Under a laser cutting table, slag and small cut-outs fall into hoppers and must slide down by themselves into a cart. Please design the wall that closes a hopper's front; the same piece closes its rear.

Datum z = 0 is the top of the steel cover over the cart. The cover has an opening 299 wide (x) and 249 deep (y), centred under the hopper. Front and rear, the hopper lies between two frame tubes whose vertical faces are 785 apart and stand from z = 322 to 472. Across, it has 835 mm. The two side walls will follow your fold heights and meet this wall at its corners.

It sees hot slag, sparks and dropped pieces of up to 5 kg. Keep the slope steeper than 45°. There are eight hoppers a machine and 200 machines, so 3,200 walls a year.

The wall has to lead from a tube face 392.5 mm off centre to the edge of a much smaller opening. I fold it from one piece of 3 mm S235, laser cut; that thickness stands hot slag and knocks and welds easily to the frame.

From the cover it rises 110 mm as an upright chute, then leans out 265 mm while climbing 326. That is atan(326 / 265) = 51°, steeper than the 45° asked; only the corner seams between two walls are flatter, at 41°. A 20 mm upright lip ends it at z = 456, flat against the tube, where it can be welded.

Both bends are the same 39°, with a 3 mm inner radius. The blank tapers from 827 mm at the lip to 299 at the chute. That leaves each edge 4 mm short of the hopper's outside at the lip and 3 at the chute, so neighbouring walls meet corner to corner and a weld closes the seam.

The model, in FreeCAD:

```python
"""Front or rear wall of a hopper, drawn as the rear one. The origin is the chute's upper edge on its outer face: z = 0 lies 110 above the cover's top, and the hopper's middle is 127.5 toward -y."""

import math
import FreeCAD as App
import Part
from FreeCAD import Vector

X = Vector(1, 0, 0)
CHORD_W = 200
CHORD_X = 935
BED_HALF = CHORD_X - CHORD_W / 2
CROSS_W = 100
BAY = 885
STRINGER, STRINGER_Z = 100, 220
STRINGER_UNDER = STRINGER_Z - STRINGER / 2
HOPPER_T, HOPPER_RUN, HOPPER_DEEP, HOPPER_LIP, HOPPER_Z = 3, 265, 326, 20, 280
HOPPER_MOUTH = BED_HALF, BAY - CROSS_W


def fold(pivot, width, start, angle, t, r, rise):
    """Bends sheet about the x direction through pivot, from the angle start on, with the upright flat that follows."""
    def at(radius, turned):
        a = math.radians(start + turned)
        return pivot + Vector(-width / 2, radius * math.cos(a), radius * math.sin(a))

    flat = Vector(0, 0, rise)
    outer, inner = at(r + t, angle), at(r, angle)
    edges = [
        Part.Arc(at(r + t, 0), at(r + t, angle / 2), outer).toShape(),
        Part.makeLine(outer, outer + flat),
        Part.makeLine(outer + flat, inner + flat),
        Part.makeLine(inner + flat, inner),
        Part.Arc(inner, at(r, angle / 2), at(r, 0)).toShape(),
        Part.makeLine(at(r, 0), at(r + t, 0)),
    ]
    return Part.Face(Part.Wire(edges)).extrude(X * width)


width = HOPPER_MOUTH[0]

t, r, slope = HOPPER_T, HOPPER_T, math.atan2(HOPPER_DEEP, HOPPER_RUN)
turn = 90 - math.degrees(slope)
low, high = (radius * math.tan(math.radians(turn) / 2) for radius in (r, r + t))  # what each bend takes from the flats
slant, head, foot = math.hypot(HOPPER_RUN, HOPPER_DEEP) - high, width / 2 - t - 1, width / 2 - t - HOPPER_RUN
wall = App.Placement(Vector(0, 0, 0), App.Rotation(X, math.degrees(slope)))

corners = [Vector(-foot, low, 0), Vector(foot, low, 0), Vector(head, slant, 0), Vector(-head, slant, 0)]
sheet = Part.Face(Part.makePolygon(corners + corners[:1])).extrude(Vector(0, 0, t))
sheet = sheet.transformed(wall.toMatrix())
lip = fold(wall.multVec(Vector(0, slant, t + r)), 2 * head, -turn, turn, t, r, HOPPER_LIP - high)
chute = fold(wall.multVec(Vector(0, low, -r)), 2 * foot, 180 - turn, turn, t, r, -(HOPPER_Z - STRINGER_UNDER - low))

result = sheet.multiFuse([lip, chute]).removeSplitter()
Part.show(result)
```
